When a filter cassette is pushed home, two of these pieces feed it with high voltage, one at 8 kV and one at 4 kV. Each carries less than 1 mA.

Datum: centre of the seat, z up, y toward the cassette.
- Seat: a flat face with an M4 thread, 12 mm across at one place and a 7 mm hexagon at the other. The screw's head is 8 mm across.
- Contact on the cassette: a flat screw head of 7 mm, centred at z = 21.5, or a dome nut with its tip at z = 22.7. Both come to rest at y = 6.4.
- The cassette arrives along −y, rising by 2.5°.
- Contact must hold if the cassette rests 1 mm short, without any setting.
- No sharp corners: they would spark.
- Air with traces of ozone.
- 6,000 a year.

A bent leaf does the whole job: its foot is screwed to the seat and its upright blade meets the contact. Spring-hard 301 stainless stands ozone and needs no plating for such a small current. The blank is laser-cut from 0.4 mm strip and folded on a press brake.

The blade is 12 mm wide and 28 high, so it covers the 7 mm head with room all round. As it sits it is upright, with its face at y = 6.4 and 2 mm clear of the screw's head. It is formed 6° toward the cassette, which gives about 2 mm of deflection, twice the 1 mm scatter.

The force is at most 3 × 190,000 × 0.064 × 2.05 / 19.5³ = 10 N. At the bend that makes about 610 MPa, which hard 301 bears. The bend's inner radius is 1.6 mm, four times the thickness, so the strip does not crack. The outer corners are rounded to 4 mm against sparking. The laser leaves a burr and sharp edges all round, which would spark too, so the blanks are tumbled before they are folded, until their edges are rounded by about 0.1 mm.

The model, in OpenSCAD:

```openscad
// Contact spring, drawn as it sits, pressed upright by the cassette. It is folded by 84°, not 90°, so that its free blade leans 6° toward the cassette.

$fn = 96;

CLEAR_4 = 4.5;
CONTACT_T = 0.4;
CONTACT_W = 12;
CONTACT_L = 28;
CONTACT_REACH = 6.4;
CONTACT_FOOT = 7;
BEND_R = 4 * CONTACT_T; // inside the fold
CORNER_R = 4;
eps = 0.01;

function arc(centre, r, from, to, steps = 24) =
    [for (i = [0:steps]) let (a = from + (to - from) * i / steps) centre + r * [cos(a), sin(a)]];

// Section of the bent sheet, a little long at both ends.
module folded() {
    outer = BEND_R + CONTACT_T;
    centre = [CONTACT_REACH - outer, outer];
    polygon(concat(
        [[-CONTACT_FOOT - eps, 0]],
        arc(centre, outer, -90, 0),
        [[CONTACT_REACH, CONTACT_L + eps], [CONTACT_REACH - CONTACT_T, CONTACT_L + eps]],
        arc(centre, BEND_R, 0, -90),
        [[-CONTACT_FOOT - eps, CONTACT_T]]
    ));
}

// Flat outline of a leaf that ends at y = length with rounded corners.
module leaf(length) {
    tail = CONTACT_REACH + eps;
    hull() {
        translate([-CONTACT_W / 2, -tail]) square([CONTACT_W, tail]);
        for (side = [-1, 1])
            translate([side * (CONTACT_W / 2 - CORNER_R), length - CORNER_R]) circle(CORNER_R);
    }
}

difference() {
    intersection() {
        rotate([90, 0, 90])
            linear_extrude(CONTACT_W + 2, center = true) folded();
        // foot, seen from above
        translate([0, 0, -1])
            linear_extrude(CONTACT_L + 2) rotate(180) leaf(CONTACT_FOOT);
        // blade, seen from the front
        rotate([90, 0, 0])
            linear_extrude(2 * CONTACT_FOOT + 2, center = true) leaf(CONTACT_L);
    }
    translate([0, 0, -eps]) cylinder(d = CLEAR_4, h = CONTACT_T + 2 * eps);
}
```
